Three rollers squeeze a soft tube, 9.6 mm outside and 6.4 inside, against the inside of this piece to dose crop liquid on a drone; 16,000 are needed a year. Taking the pump shaft and the underside of the mounting bracket as datum, the rollers are 14 mm long, centred 14 mm down, and, being slightly crowned, sweep a radius of 20.6 mm at their middle and 20.52 mm near their ends; the tube's ends leave rearward 18.2 mm to each side, in elbows with necks 7.6 mm thick and 3.1 long; a cover with the lower bearing closes the pump at 27 mm. The gear motor above has a 12 mm boss that stands 2 mm down and M3 threads at (±21, −20), (0, 27) and (±9, 21), y rearward; its peak torque is 0.9 N·m, and the next pump is 54 mm away.

To shut the tube, its two walls of 3.2 mm together must be squeezed by about a fifth. That sets the race: 23.1 mm radius at the rollers' middle leaves 2.5 mm, a squeeze of 21%. The race widens from 23.0 to 23.25 mm toward the cover, so the part leaves its mould; at the rollers' lower end the squeeze is still 17%.

I injection mould it in 30% glass-filled nylon, stiff enough for walls of just under 3 mm. The outside is then 52.4 mm wide and clears the next pump by 1.6 mm. In plan it is a D: round where the tube is squeezed, straight at the back where the ends leave.

The elbows' necks slide into two slots open toward the cover, so tube and elbows drop in as one set. Two screws hold the housing to the motor, and three longer ones pass through it with the cover. A worn tube can be changed with the housing still in place.

CAD program (FreeCAD, mm):

```python
"""Pump housing."""

import FreeCAD as App
import Part
from FreeCAD import Vector
from math import cos, pi, radians, tan

RACE_D = 46
PUMP_H = 27
PUMP_BACK = 32
TUBE_Z = -14
TUBE_D = 9.6
PORT_X = (RACE_D - TUBE_D) / 2
PORT_NECK = 7.6
PUMP_SCREWS, HOUSING_SCREWS = [(-21, -20), (21, -20), (0, 27)], [(-9, 21), (9, 21)]
Z = Vector(0, 0, 1)


def taper_pin(at, along, d, length, draft=0):
    tip = d / 2 - length * tan(radians(draft))
    if draft:
        return Part.makeCone(d / 2, tip, length, at, along)
    return Part.makeCylinder(d / 2, length, at, along)


def posts(points, d, z0, z1, draft=0):
    along = Z if z1 > z0 else -Z
    return [taper_pin(Vector(x, y, z0), along, d, abs(z1 - z0), draft) for x, y in points]


def pump_plan(r, back, z, corner):
    """The D-shaped plan of a pump head."""
    k = corner * (1 - cos(pi / 4))
    a, b = Vector(-r, 0, z), Vector(r, 0, z)
    c, d = Vector(r, back - corner, z), Vector(r - corner, back, z)
    e, f = Vector(-r + corner, back, z), Vector(-r, back - corner, z)
    return Part.Wire([
        Part.Arc(a, Vector(0, -r, z), b).toShape(),
        Part.LineSegment(b, c).toShape(),
        Part.Arc(c, Vector(r - k, back - k, z), d).toShape(),
        Part.LineSegment(d, e).toShape(),
        Part.Arc(e, Vector(-r + k, back - k, z), f).toShape(),
        Part.LineSegment(f, a).toShape(),
    ])


def port_slots():
    """The tube's elbows slide into these by their necks, from the cover's side."""
    r = PORT_NECK / 2 + 0.05
    y = PUMP_BACK + 3
    slots = []
    for x in (-PORT_X, PORT_X):
        left, right = Vector(x - r, y, TUBE_Z), Vector(x + r, y, TUBE_Z)
        arch = Part.Arc(left, Vector(x, y, TUBE_Z + r), right).toShape()
        sides = Part.makePolygon([
            right,
            Vector(x + r + 0.4, y, -PUMP_H),
            Vector(x - r - 0.4, y, -PUMP_H),
            left,
        ])
        slots.append(Part.Face(Part.Wire([arch] + sides.Edges)).extrude(Vector(0, -7, 0)))
    return slots


r = RACE_D / 2
housing = Part.makeLoft(
    [pump_plan(r + 3.2, PUMP_BACK, -PUMP_H, 2), pump_plan(r + 2.7, PUMP_BACK - 0.5, 0, 1.5)], True, True)
housing = housing.fuse(posts(PUMP_SCREWS[:2], 9, -PUMP_H, 0, 1))
cavity = Part.makeLoft(
    [pump_plan(r + 0.25, PUMP_BACK - 2.7, -PUMP_H, 0.5), pump_plan(r, PUMP_BACK - 3, -2.5, 0.4)], True, True)
housing = housing.cut(cavity)
housing = housing.fuse(posts(PUMP_SCREWS[2:], 7, -PUMP_H, -1, -1)).removeSplitter()
housing = housing.cut(posts([(0, 0)], 12.1, -3, 0))
housing = housing.cut(posts(HOUSING_SCREWS, 3.4, -3, 0))
housing = housing.cut(posts(PUMP_SCREWS, 3.4, 0, -PUMP_H, -0.6))
housing = housing.cut(port_slots())

result = housing.removeSplitter()
Part.show(result)
```
